- Joins a robot arm's elbow housing to its slimmer forearm tube.
- Datum: the housing's port face and the common axis; angles from the port's keyway.
- Port: 112 mm outside, socket 102 mm wide and 13 mm deep. Six countersunk M5 x 12 screws enter radially, 7 mm below the face, at 30°, 90° and so on. The keyway takes a 3 mm pin standing out 1.2 mm, 5 mm below the face.
- Tube: aluminium, 86 mm outside, bored 81 mm for 31 mm. Two 4 mm dowel holes, 15 mm from its end, at 120° and 240°.
- A 4 mm bundle of wires passes through the middle.
- Load: 150 N m in bending or twist, reversing.
- Wiped down daily; visible.
- Quantity: 100 a year.

Everything here is round and concentric, so the part is turned from 6061-T6 tube, then drilled and tapped in one jig and anodised to match the forearm.

The 101.9 mm spigot goes 12.5 mm into the socket and stops on a 105.9 mm shoulder, not on the socket's floor. Its wall is 14.5 mm, enough for full M5 threads. A pin hole sets the angle.

Above the shoulder, a cone runs from 100 to 86 mm by 38 mm from the port face, where it meets the tube flush. A plain step would leave a wider ledge to collect dirt.

The 80.9 mm plug is 30 mm long, with 0.1 mm on diameter for adhesive; two cross holes take the dowels that back up the bond. The 73 mm bore passes the wires and leaves 4 mm of wall in the plug. There, 150 N m gives 150,000 / 17,500 = 9 MPa before the holes.

The part in OpenSCAD (millimetres):

```openscad
// Forearm cone.

$fn = 96;

EDGE = 0.4;  // lead-in chamfer of turned pieces
SPIGOT = 0.1;
BOND = 0.05;
FOREARM_TUBE = [86, 3, 180];
TUBE_LAP = 30;
TUBE_SEAT = 1;  // each end is bored so much over the drawn bore
TUBE_DOWEL = [4, 8];  // and has two dowels
CLOCK_PIN = [3, 8];
CLOCK_Z = 5;
CONE = 38;  // of the tube flanges
CONE_D = 100;
PORT_SCREWS = 6;

// elbow
port_d = 112;
port_screw = [5, 12];
screw_z = 7;
socket = 102;
socket_deep = 13;

tube = FOREARM_TUBE;
tube_seat = tube[0] - 2 * tube[1] + TUBE_SEAT;


// A hole toward the axis, from diameter d at the given angle and height.
module bore(d, angle, z, hole_d, deep) {
    rotate([0, 0, angle])
        translate([d / 2, 0, z])
            rotate([0, -90, 0])
                cylinder(d = hole_d, h = deep);
}

// Z = 0 lies on the port's face: a spigot below it, a cone above, then the plug that is bonded into the tube.
module tube_flange_section() {
    spigot = (socket - SPIGOT) / 2;
    plug = tube_seat / 2 - BOND;
    low = 0.5 - socket_deep;
    inner = min(port_d - 2 * port_screw[1] - 3, tube[0] - 2 * tube[1] - 7) / 2;
    rim = spigot + 2;
    top = CONE + TUBE_LAP;

    polygon([
        [inner, low + EDGE], [inner + EDGE, low],
        [spigot - EDGE, low], [spigot, low + EDGE],
        [spigot, 0],
        [rim - EDGE, 0], [rim, EDGE],
        [rim, 2 - EDGE], [rim - EDGE, 2],
        [CONE_D / 2, 2],
        [tube[0] / 2, CONE],
        [plug, CONE],
        [plug, top - EDGE], [plug - EDGE, top],
        [inner + EDGE, top], [inner, top - EDGE]
    ]);
}

difference() {
    rotate_extrude($fn = 192) tube_flange_section();

    // The ring of screws that holds a spigot in a socket.
    for (a = [30 : 360 / PORT_SCREWS : 359])
        bore(socket, a, -screw_z, port_screw[0], socket / 2 - 20);

    // The hole for the pin that lets the spigot into its socket one way only.
    bore(socket, 0, -CLOCK_Z, CLOCK_PIN[0], socket / 2 - 20);

    // The dowels set the tube's flanges to each other, and carry the link's load beside the bond.
    for (a = [-60, 60])
        bore(tube[0], tube[2] + a, CONE + TUBE_LAP / 2, TUBE_DOWEL[0], tube[0] / 4);
}
```
